Where a drone's wing is cut away for the aileron, its upper and lower skins end without a joint. This part ties them together again, so that the wing resists twisting. Distances are ahead of the hinge line, and along it from the aileron's inner end.

- The skins end 5 mm ahead. At 13 mm their inner faces are about 18.8 mm apart at the inner end and 16.3 mm at the outer end, and they close toward the rear by 7 degrees on each side.
- The aileron's round nose reaches 7 mm ahead and turns 20 degrees each way.
- At the inner end the aileron's horn, 3 mm thick, reaches down to its linkage through a notch in the lower skin. The notch reaches 11 mm ahead, and 3.9 mm along.
- A 10 mm spar tube lies from 15 to 25 mm ahead.
- Two ribs, at 250 and 470 mm, end 13 mm ahead.
- The ribs at the aileron's ends face each other at -0.5 and 663.5 mm.
- Twist: 10 N m; the wing's section encloses at least 3,000 mm2.
- 120 a year, left and right.

Between the spar tube and the aileron's nose there are only 8 mm, so I close the wing with a thin channel. Its web stands just under 13 mm ahead of the hinge, where it also meets the ends of the two ribs. Its flanges point aft along the skins. It runs from 6 to 662 mm, so that its lower flange stays 2.1 mm clear of the horn's notch.

The flanges are 7.5 mm wide and stop just inside the skins' edges. They lean inward by about 7 degrees to lie flat on the skins. The web tapers from about 18.5 to 16 mm over its 656 mm, which leaves room for adhesive on both sides.

The twist gives 10,000 / (2 x 3,000) = 1.7 N/mm of shear, or 3.3 MPa in 0.5 mm sheet. I use 5052-H32, which takes the tight 0.5 mm inside bend. The blank is laser-cut and needs two bends on the brake. The channel is even about its middle, so one piece fits either wing.

The part in CadQuery (millimetres):

```python
"""Aileron cove. x runs aft from the web's front face, which stands 12.8 mm ahead of the hinge line; y runs across the wing's thickness, from the web's middle;
z runs outboard along the channel, from 6 mm beyond the aileron's inner end."""

import math
import cadquery as cq

COVE_FLANGE, COVE_T = 7.5, 0.5  # a channel joins both skins ahead of each aileron and elevator
LENGTH = 656
HEIGHTS = (18.2, 15.9)  # of the web at each end
LEAN = 7  # of its flanges, degrees

lean = math.radians(LEAN)
run = cq.Vector(math.cos(lean), -math.sin(lean))
inward = cq.Vector(-math.sin(lean), -math.cos(lean)) * COVE_T


def section(height):
    heel = cq.Vector(0, height / 2)
    half = [heel, heel + run * COVE_FLANGE, heel + run * COVE_FLANGE + inward, heel + inward + run * (COVE_T * (1 + math.sin(lean)) / math.cos(lean))]
    points = [(p.x, -p.y) for p in half] + [(p.x, p.y) for p in half[::-1]]
    return (
        cq.Sketch()
        .polygon(points + points[:1])
        .vertices(">>X[1]").fillet(COVE_T)
        .reset()
        .vertices("<X").fillet(2 * COVE_T)
        .reset()
    )


first, last = (section(height) for height in HEIGHTS)
result = (
    cq.Workplane("XY")
    .placeSketch(first, last.moved(cq.Location((0, 0, LENGTH))))
    .loft(ruled=True)
)
```
